This carriage bears up to 88 kg of tooling, 2,080 N through its screw nut and, in a crash, about 8 kN on its end. Heights are from the module's underside, widths from the centre line, lengths from the carriage's middle. It sits on four guide blocks, 34 mm wide, tops at 49 mm, centred at ±35 mm along and ±40 mm across, each with two M4 26 mm apart. The nut, 28 mm across with M5 on a 38 mm circle, bolts to the end at −62.5 mm, 30.5 mm up. A grease nipple with a 9 mm hexagon stands on the nut's flange, at −67.5 mm and 50.5 mm up. A sensor flag screws to the same end with two M3, one at −36 mm across and 58 mm up, the other at −31 mm and 62.5 mm. Below is a 54 mm wide channel with bolt heads up to 8.5 mm. A fixed cover, 107 mm wide, runs through from 64.5 to 76 mm, its screw heads to 79 mm. The tooling takes four M6 on 104 by 122 mm and two 6 mm dowels, at 80 mm height. The sides offer four free M4 threads, at ±35 mm along and 67 mm up. Nothing may pass 67.5 mm out. Make 1,200 a year.

The load has to get around the cover, so the section is a deck with a wing on each side and a keel below for the nut. It is constant over the 125 mm length: a 6063-T6 extrusion, sawn, then milled at the block pads, load faces and nut seat, and anodised.

The wings are 11.5 mm thick and reach 80 mm. Their M6 threads sit 61 mm out, only 4 mm past the blocks' edge, so the weight goes almost straight down. The outer block screws are sunk from above and flute the wings' inner faces.

The keel is 44 mm wide and ends at 10 mm, 1.5 mm over the bolt heads. Its 28.5 mm bore lets the nut centre on the screw before it is clamped. One pair of blocks lies against a shoulder; the other has 0.5 mm of play, so the rails do not bind.

The model, in CadQuery:

```python
"""Carriage."""

import math
import cadquery as cq

SIDES = (-1, 1)
PITCH = {3: 0.5, 4: 0.7, 5: 0.8, 6: 1, 12: 1, 16: 1.5}
CLEAR = {3: 3.4, 4: 4.5, 5: 5.5}
COUNTERBORE = {3: 6, 4: 8, 5: 10}
RUN_OUT = 3  # pitches of drilled hole under a blind thread
LEAD_IN = 0.5
HALF_W = 67.5
LIFT = 0.5  # the motor's 60 mm square flange stands this far off the surface that the module is bolted to
AXIS_Z = 30 + LIFT  # the screw lies in line with the motor: half the motor's flange, and the gap under it
RAIL_Y = 40
BLOCK_X = 35
BLOCK_W = 34
BLOCK_H = 24
BLOCK_HOLES = 26
SEAT_Z = 25
CARRIAGE_L, TABLE_Z = 125, 80
UNDER_Z = SEAT_Z + BLOCK_H
WING_Y, WING_LIP, WING_LIP_Z, WING_KNEE_Z = 56, 0.5, 76.5, 65
DECK_Z, HUMP_Y, HUMP_Z = 58, 32, 67
KEEL_Y, KEEL_Z, KEEL_BEVEL, PAD_STEP = 22, 10, 6, 4
CORNER_R = 2
PAD_Y, PAD_PLAY = RAIL_Y - BLOCK_W / 2, 0.5  # the far blocks lie against their shoulder; the near ones have play
LOAD_X, LOAD_Y, LOAD_THREAD, LOAD_DOWEL_D, LOAD_DOWEL_DEEP = 52, 61, 12, 6, 10
WING_HOLE_Z, WING_THREAD = 67, 6
BLOCK_SCREW_Z = 56
BLOCK_SCREWS = [(i * BLOCK_X, s * RAIL_Y + k * BLOCK_HOLES / 2) for i in SIDES for s in SIDES for k in SIDES]
LOAD_HOLES = [(i * LOAD_X, s * LOAD_Y) for s in SIDES for i in SIDES]
LOAD_DOWELS = [(0, s * LOAD_Y) for s in SIDES]
TUNNEL_D, NUT_SEAT_D, NUT_SEAT_L = 24, 28.5, 48  # the nut has room to centre on the screw before its flange is clamped
NUT_FLANGE_T = 10
NUT_FLATS = 40
NUT_PCD = 38
NUT_X, NUT_THREAD = -CARRIAGE_L / 2, 12
NIPPLE_X, NIPPLE_Z = NUT_X - NUT_FLANGE_T / 2, AXIS_Z + NUT_FLATS / 2
NIPPLE_RELIEF_D, NIPPLE_RELIEF_Z = 16, NIPPLE_Z - 0.5  # room in the carriage for the grease nipple's hexagon
FLAG_THREAD = 8
FLAG_HOLES = [(-36, 58), (-31, 62.5)]

TABLE = cq.Plane(origin=(0, 0, TABLE_Z), xDir=(1, 0, 0), normal=(0, 0, 1))
HUMP = cq.Plane(origin=(0, 0, HUMP_Z), xDir=(1, 0, 0), normal=(0, 0, 1))
CAP_END = cq.Plane(origin=(NUT_X, 0, 0), xDir=(0, -1, 0), normal=(-1, 0, 0))  # local x is -y


def diagonal(pcd, centre=AXIS_Z):
    """Four places on the diagonals of a bolt circle."""
    reach = pcd / 2 * math.cos(math.radians(45))
    return [(i * reach, centre + k * reach) for i, k in ((1, 1), (-1, 1), (-1, -1), (1, -1))]


def both_sides(far, near):
    """A closed outline from its +y half and its -y half."""
    return [*far, *[(-y, z) for y, z in reversed(near)]]


def half_section(shoulder):
    """Half the outline of keel, deck and wings."""
    ramp = UNDER_Z - PAD_STEP - (PAD_Y - KEEL_Y)  # a lead-in for the blocks
    return [
        (KEEL_Y - KEEL_BEVEL, KEEL_Z),
        (KEEL_Y, KEEL_Z + KEEL_BEVEL),
        (KEEL_Y, ramp),
        (shoulder, ramp + shoulder - KEEL_Y),
        (shoulder, UNDER_Z),
        (HALF_W, UNDER_Z),
        (HALF_W, TABLE_Z),
        (WING_Y - WING_LIP, TABLE_Z),
        (WING_Y - WING_LIP, WING_LIP_Z),
        (WING_Y, WING_LIP_Z - WING_LIP),
        (WING_Y, WING_KNEE_Z),
        (WING_Y - WING_KNEE_Z + DECK_Z, DECK_Z),
        (HUMP_Y + HUMP_Z - DECK_Z, DECK_Z),
        (HUMP_Y, HUMP_Z),
    ]


def is_rounded(edge):
    """The long edges of the keel's bevels, and those from the hump to the wings' knees."""
    z = edge.Center().z
    return z < KEEL_Z + KEEL_BEVEL + 0.5 or DECK_Z - 0.5 < z < HUMP_Z + 0.5


def tapped(body, plane, spots, size, depth):
    """Blind threads with their drilled run-out."""
    return (
        body.copyWorkplane(cq.Workplane(plane))
        .pushPoints(spots)
        .cboreHole(size - PITCH[size], size, depth, depth + RUN_OUT * PITCH[size])
    )


# Keel, deck and wings
carriage = (
    cq.Workplane("YZ")
    .polyline(both_sides(half_section(PAD_Y), half_section(PAD_Y - PAD_PLAY)))
    .close()
    .moveTo(0, AXIS_Z)
    .circle(TUNNEL_D / 2)
    .extrude(CARRIAGE_L / 2, both=True)
    .edges("|X")
    .filter(is_rounded)
    .fillet(CORNER_R)
)

# Table: load threads, dowels and block screws
carriage = tapped(carriage, TABLE, LOAD_HOLES, 6, LOAD_THREAD)
carriage = (
    carriage.copyWorkplane(cq.Workplane(TABLE))
    .pushPoints(LOAD_DOWELS)
    .cskHole(LOAD_DOWEL_D, LOAD_DOWEL_D + 2 * LEAD_IN, 90, LOAD_DOWEL_DEEP)
    .copyWorkplane(cq.Workplane(TABLE))
    .pushPoints(LOAD_DOWELS)
    .hole(LOAD_DOWEL_D - 0.2, LOAD_DOWEL_DEEP + 1)
    .copyWorkplane(cq.Workplane(TABLE))
    .pushPoints(BLOCK_SCREWS)
    .cboreHole(CLEAR[4], COUNTERBORE[4], TABLE_Z - BLOCK_SCREW_Z)  # the outer ones flute the wings
)

# Threads in the wings' sides
for s in SIDES:
    wing = cq.Plane(origin=(0, s * HALF_W, WING_HOLE_Z), xDir=(1, 0, 0), normal=(0, s, 0))
    carriage = tapped(carriage, wing, [(i * BLOCK_X, 0) for i in SIDES], 4, WING_THREAD)

# Nut seat, grease nipple's relief, and the threads in the end face
carriage = (
    carriage.copyWorkplane(cq.Workplane(CAP_END))
    .pushPoints([(0, AXIS_Z)])
    .cskHole(NUT_SEAT_D, NUT_SEAT_D + 2 * LEAD_IN, 90, NUT_SEAT_L)
    .copyWorkplane(cq.Workplane(HUMP))
    .pushPoints([(NIPPLE_X, 0)])
    .hole(NIPPLE_RELIEF_D, HUMP_Z - NIPPLE_RELIEF_Z)
)
carriage = tapped(carriage, CAP_END, diagonal(NUT_PCD), 5, NUT_THREAD)
carriage = tapped(carriage, CAP_END, [(-y, z) for y, z in FLAG_HOLES], 3, FLAG_THREAD)

result = carriage
```
